- Lifts a pawl into the teeth of a plunger rod.
- Lives at the bottom of a lever's slot, 3.2 mm wide. Datum: the centre of a hole in the slot's floor, 2.5 mm across and 3.4 deep; x along the floor, z up.
- Pushes the pawl's underside at x −5.9, z 5.2 with the grip open, with roughly 2 N; the pawl then moves up to 0.7 mm away and must still be pushed.
- The floor is free to x 10. Above the hole the pawl comes down to about z 5.
- Must stay put without a screw, and drop in before the pawl does.
- It flexes at each tooth, wet or dry, and is steamed at 134 °C.
- 4,000 needed each year.

There is only about 5 mm of height, and a coil spring there would need its own guide. A hairpin leaf gets its length by folding back over itself: a 4.5 mm foot on the floor, a bend of 168.5°, and an 11.5 mm arm to the pawl. Free, the arm stands 10° more open, which gives the preload: 1.85 mm at the tip. That is too little. Only the hook holds the foot down, so the foot bends too and the leaf yields about 1.4 mm per newton, and the hook's play takes another 0.4 mm. This leaves about 1 N, half of what the pawl needs. Before it is made, the free arm must be set 17° more open instead of 10°, a free bend of 151.5°. The strip then sees about 600 MPa, which spring temper bears; about 2 N is an estimate to be tested.

The strip is stainless 301 in spring temper, 0.3 mm thick and 2.8 mm wide, so it clears the slot's walls. The bends have a 1.25 mm inside radius, about four thicknesses, so that hard strip doesn't crack.

At the other end of the foot a hooked tab, narrowed to 1.8 mm, drops into the hole. The hook has 0.1 mm of play in the hole, so that it drops in. Under the pawl's push the leaf tips about 3°, until the hook bears on both sides of the hole; there it stays, and needs no fastener.

The part in OpenSCAD (millimetres):

```openscad
// Pawl spring. A hairpin leaf, drawn as fitted, not free. Its foot lies on z = 0 along x and starts at the origin, which is 0.7 mm from the hole's centre, at the brief's x 0.7.
// Under load its hooked tab bears on both walls of the hole in the lever, which stops it from tipping further.

$fn = 96;

LEAF_T = 0.3;
LEAF_W = 2.8;
LEAF_R = 1.25;
LEAF_TAB_W = 1.8;
// straight lengths
LEAF_TAB = 1.3;
LEAF_NECK = 0.6;
LEAF_FOOT = 4.5;
LEAF_ARM = 11.5;
LEAF_KNEE = 135;
LEAF_BEND = 168.5;

r = LEAF_R + LEAF_T / 2;

function polar(d, a) = d * [cos(a), sin(a)];
function arc(c, r, from, to) =
    let (n = ceil($fn * abs(to - from) / 360))
    [for (i = [0 : n]) c + polar(r, from + (to - from) * i / n)];

// centres of the two bends, and of the round ends
knee = [0, -LEAF_R];
pin = [LEAF_FOOT, LEAF_R + LEAF_T];
tab_end = knee + polar(r, 90 + LEAF_KNEE) + polar(LEAF_TAB, 180 + LEAF_KNEE);
arm_end = pin + polar(r, LEAF_BEND - 90) + polar(LEAF_ARM, LEAF_BEND);

module profile() {
    polygon(concat(
        arc(knee, LEAF_R, 90 + LEAF_KNEE, 90),
        arc(pin, LEAF_R + LEAF_T, -90, LEAF_BEND - 90),
        arc(arm_end, LEAF_T / 2, LEAF_BEND - 90, LEAF_BEND + 90),
        arc(pin, LEAF_R, LEAF_BEND - 90, -90),
        arc(knee, LEAF_R + LEAF_T, 90, 90 + LEAF_KNEE),
        arc(tab_end, LEAF_T / 2, 90 + LEAF_KNEE, 270 + LEAF_KNEE)
    ));
}

difference() {
    rotate([90, 0, 0])
        linear_extrude(LEAF_W, center = true)
            profile();
    // narrow the tab on both sides
    for (side = [1, -1])
        translate([LEAF_NECK - 5, side * (LEAF_TAB_W + LEAF_W) / 2 - LEAF_W / 2, 1 - 5])
            cube([5, LEAF_W, 5]);
}
```
